Mixed two-part resin leaves a dispensing head through this tip, at up to 20 mL/s and 8,000 mPa s, and it must come off with a spanner before leftovers set. It screws into the lower end of a 24 mm mixing tube with an M20 x 1.5 thread 10 mm deep, against a flat sealing washer of 20.2 x 24 x 1.5 mm; solvent rinses it daily, and the yearly need is 120.

The bore decides how hard the pumps must push. At 5 mm over 16 mm length the loss is 128 x 8 x 0.016 x 20e-6 / (π x 0.005⁴) = 0.17 MPa. At 3 mm it would be almost eight times as much, so I stay at 5 mm.

The rest is turned from 303 stainless bar and polished, so that resin lets go. The head is 24 mm, flush with the tube and the washer. Two flats 22 mm apart take a spanner. They stop 1 mm short of the washer, which leaves a full round face to seal on.

Above the head a 1 mm step of 20 mm centres the washer. A 3.5 mm relief of 17.6 mm lets the threading tool run out, and 6 mm of M20 x 1.5 follow. Relief and thread reach 9 mm into the tube, 1 mm short of the end of its thread, and stay at least 0.5 mm short of it when the washer is squeezed. The step is too wide to enter the 18.4 mm core of the tube's thread. If it were as long as the washer is thick, the tip would bottom on it before the washer is squeezed, and the joint could leak. At 1 mm it leaves the washer 0.5 mm to be squeezed.

The model, in FreeCAD:

```python
"""Nozzle."""

import FreeCAD as App
import Part
from FreeCAD import Vector

LEAD = 0.5
NOZZLE_OUT, NOZZLE_IN, NOZZLE_FLATS = [(24, 5.5), (20, 1), (17.6, 3.5), (20, 6)], [(5, 16)], 22  # thread and flats; the step is 0.5 shorter than the washer, to let it be squeezed


def contour(steps, lead):
    """(diameter, z) along turned steps, with a lead-in at each cylindrical end; lead is negative in a bore."""
    points, z = [], 0
    for step in steps:
        points += [p for p in ((step[0], z), (step[-2], z + step[-1])) if p not in points[-1:]]
        z += step[-1]
    if lead and len(steps[0]) == 2:
        points[:1] = [(steps[0][0] - 2 * lead, 0), (steps[0][0], abs(lead))]
    if lead and len(steps[-1]) == 2:
        points[-1:] = [(steps[-1][0], z - abs(lead)), (steps[-1][0] - 2 * lead, z)]
    return points


def half_section(outside, inside, lead=LEAD, mouth=0):
    outer = contour(outside, lead)
    inner = contour(inside, -mouth)
    points = [Vector(d / 2, 0, z) for d, z in outer + inner[::-1]]
    return Part.Face(Part.makePolygon(points + points[:1]))


p = half_section(NOZZLE_OUT, NOZZLE_IN).revolve(Vector(0, 0, 0), Vector(0, 0, 1), 360)
for y in (-NOZZLE_FLATS, NOZZLE_FLATS):
    corner = Vector(-NOZZLE_FLATS / 2, y - NOZZLE_FLATS / 2, 0)
    p = p.cut(Part.makeBox(NOZZLE_FLATS, NOZZLE_FLATS, NOZZLE_OUT[0][1] - 1, corner))

result = p
Part.show(result)
```
